All the connections of a robot arm come in through one removable plate at the back of its cast base. The base offers a flat face from z = 18 to 165 mm above the table, narrowing upwards from 158 to just under 153 mm, with an opening 112 mm wide from z = 32 to 138 and six M4 threads at z = 35, 85 and 135, 70 mm either side of the middle. The plate must hold two M28 round sockets with 32 mm hexagons, one M16 socket, two M12 and two M14 air unions and two M4 earth studs, and inside it a battery holder on two M3 studs 68 mm apart and a small plug carrier on two M3 studs 16 mm apart; plugs are pushed in with up to 100 N, and 500 plates are made a year.

It is a flat plate with many holes, so it is laser cut from DC01, which is soft enough for self-clinching studs. It is 152 x 144 mm and covers the opening with room for the six screws.

At 2.28 mm thick, a solid plate over the 112 mm opening bends under 0.1 mm when a plug is pushed in with 100 N; the holes make it somewhat softer, which does no harm.

The sockets stand in a row at z = 52, 35 mm apart, with the small one in the middle so that the large hexagons keep clear of each other. The unions are above them at z = 83, 26 mm apart, which leaves space for a spanner. Earth studs follow at z = 101 and the battery holder at z = 116. Socket and union holes are 0.3 mm over their threads.

The plate is painted, but the seats of the earth studs and of its own screws stay bare for contact.

The model, in build123d:

```python
"""Rear plate."""

import math
from dataclasses import dataclass
from build123d import *

BASE_BACK = -155
REAR_T = 2.28
REAR_W, REAR_Z = 152, (20, 164)
REAR_SCREWS_Y, REAR_SCREWS_Z = 70, (35, 85, 135)
SOCKETS_Y, SOCKETS_Z, REAR_UNIONS_Y, REAR_UNIONS_Z = (-35, 0, 35), 52, (39, 13, -13, -39), 83
EARTHS_Y, EARTHS_Z = (22, -22), 101  # the supply's earth has a stud of its own, and the forearm's wire another
PLUG_POSTS = [(-8, 68), (8, 68)]
CELL_HOLDER = (58, 17, 14)
CELL_HOLDER_AT = (0, 116)
DOWN = (0, 0, -1)
PITCH = {3: 0.5, 4: 0.7, 5: 0.8, 6: 1, 10: 1.5}
CLEAR = {3: 3.4, 4: 4.5, 5: 5.5, 6: 6.6, 10: 11}
SINK = {3: 6.2, 4: 8, 5: 9.5, 6: 11}
DRILL_POINT = 140


@dataclass(frozen=True)
class Holes:
    """Like holes that start at the points `at` and run along `way`."""
    name: str
    at: list
    way: tuple
    d: float
    depth: float
    kind: str = "plain"  # or tapped, reamed, bored
    through: bool = True
    sink: tuple = None  # counterbore: diameter, depth
    cone: float = None  # countersink's diameter

    core = property(lambda h: round(h.d - PITCH[h.d], 1) if h.kind == "tapped" else h.d - 0.2 if h.kind == "reamed" else h.d)
    drilled = property(lambda h: h.depth + (0 if h.through else 3 * PITCH[h.d] if h.kind == "tapped" else 1.5))
    point = property(lambda h: h.core / 2 / math.tan(math.radians(DRILL_POINT / 2)))


def clear(name, at, way, screw, depth, sunk=0):
    return Holes(name, at, way, CLEAR[screw], depth, sink=(SINK[screw], sunk) if sunk else None)


def at_height(points, z, dx=0):
    return [(p[0] + dx, p[1], z) for p in points]


def bevelled(points):
    """Corners (r, z) of a half section; a third number chamfers that corner."""
    corners = []
    for before, corner, after in zip(points[-1:] + points, points, points[1:] + points):
        here = Vector(*corner[:2])
        ends = [here + (Vector(*p[:2]) - here).normalized() * corner[2] for p in (before, after)] if len(corner) > 2 else [here]
        corners += [(round(p.X, 4), round(p.Y, 4)) for p in ends]
    return corners


def half_section(points):
    with BuildSketch(Plane.XZ) as section:
        with BuildLine():
            Polyline(*bevelled(points), close=True)
        make_face()
    return section.sketch


def mouths(holes):
    return [Location(Plane(p, z_dir=-Vector(holes.way))) for p in holes.at]


def cut_holes(*groups):
    """Takes the holes out of the part that is being built. Threads are drawn at their major diameter."""
    for h in groups:
        r, over = h.d / 2, 1
        mouth = [(h.sink[0] / 2, over), (h.sink[0] / 2, -h.sink[1]), (r, -h.sink[1])] if h.sink else [(h.cone / 2, over), (h.cone / 2, 0), (r, r - h.cone / 2)] if h.cone else [(r, over)]
        step = [(r, -h.depth), (h.core / 2, -h.depth)] if h.kind != "plain" else []
        end = [(r, -h.depth - over), (0, -h.depth - over)] if h.through else [*step, (h.core / 2, -h.drilled), (0, -h.drilled - h.point)]
        tool = Solid.revolve(half_section([(0, over), *mouth, *end]).face(), 360, Axis.Z)
        add([mouth * tool for mouth in mouths(h)], mode=Mode.SUBTRACT)


REAR_SCREWS = [(BASE_BACK, side * REAR_SCREWS_Y, z) for z in REAR_SCREWS_Z for side in (-1, 1)]


@dataclass(frozen=True)
class Fitting:
    """A bought fitting for one round hole, with its head on z = 0 and a lock nut behind the sheet."""
    thread: float
    pitch: float
    flats: float
    barrel: float
    high: float
    tail: float
    bore: float = 0
    nut_h: float = 3
    pins: tuple = ()  # on the outer and the inner circle


UNION_4, UNION_6 = Fitting(12, 1, 14, 11, 15, 14, 4), Fitting(14, 1, 17, 13, 22, 16, 6)
POWER_SOCKET, USER_SOCKET = (Fitting(28, 1.5, 32, 28, 19, 12, pins=pins) for pins in ((11, 5), (16, 10)))  # no plug fits another's socket
ENCODER_SOCKET = Fitting(16, 1.5, 19, 20, 4, 15, pins=(7, 1))  # M12, A-coded, IEC 61076-2-101
UNIONS = (UNION_4, UNION_4, UNION_6, UNION_6)
REAR_FITTINGS = [*zip((USER_SOCKET, ENCODER_SOCKET, POWER_SOCKET), [(y, SOCKETS_Z) for y in SOCKETS_Y]), *zip(UNIONS, [(y, REAR_UNIONS_Z) for y in REAR_UNIONS_Y])]
CELL_HOLDER_SCREWS = [(k * (CELL_HOLDER[0] / 2 + 5), 0, 0) for k in (-1, 1)]
REAR_HOLES = dict(
    screws=clear("screws", [(y, z, REAR_T) for _, y, z in REAR_SCREWS], DOWN, 4, REAR_T),
    earth=Holes("earth studs", [(y, EARTHS_Z, REAR_T) for y in EARTHS_Y], DOWN, 4, REAR_T),
    holder=Holes("cell holder studs", [(CELL_HOLDER_AT[0] + x, CELL_HOLDER_AT[1], REAR_T) for x, _, _ in CELL_HOLDER_SCREWS], DOWN, 3, REAR_T),
    posts=Holes("plug plate studs", at_height(PLUG_POSTS, REAR_T), DOWN, 3, REAR_T))


def rear_plate_flat():
    """Seen from behind: x runs to the robot's right, y upward."""
    with BuildSketch() as flat:
        with Locations((0, sum(REAR_Z) / 2)):
            RectangleRounded(REAR_W, REAR_Z[1] - REAR_Z[0], 3)
        for fitting, at in REAR_FITTINGS:
            with Locations(at):
                Circle(fitting.thread / 2 + 0.15, mode=Mode.SUBTRACT)
    return flat.sketch


with BuildPart() as plate:
    extrude(rear_plate_flat(), REAR_T)
    cut_holes(*REAR_HOLES.values())

result = plate.part
```
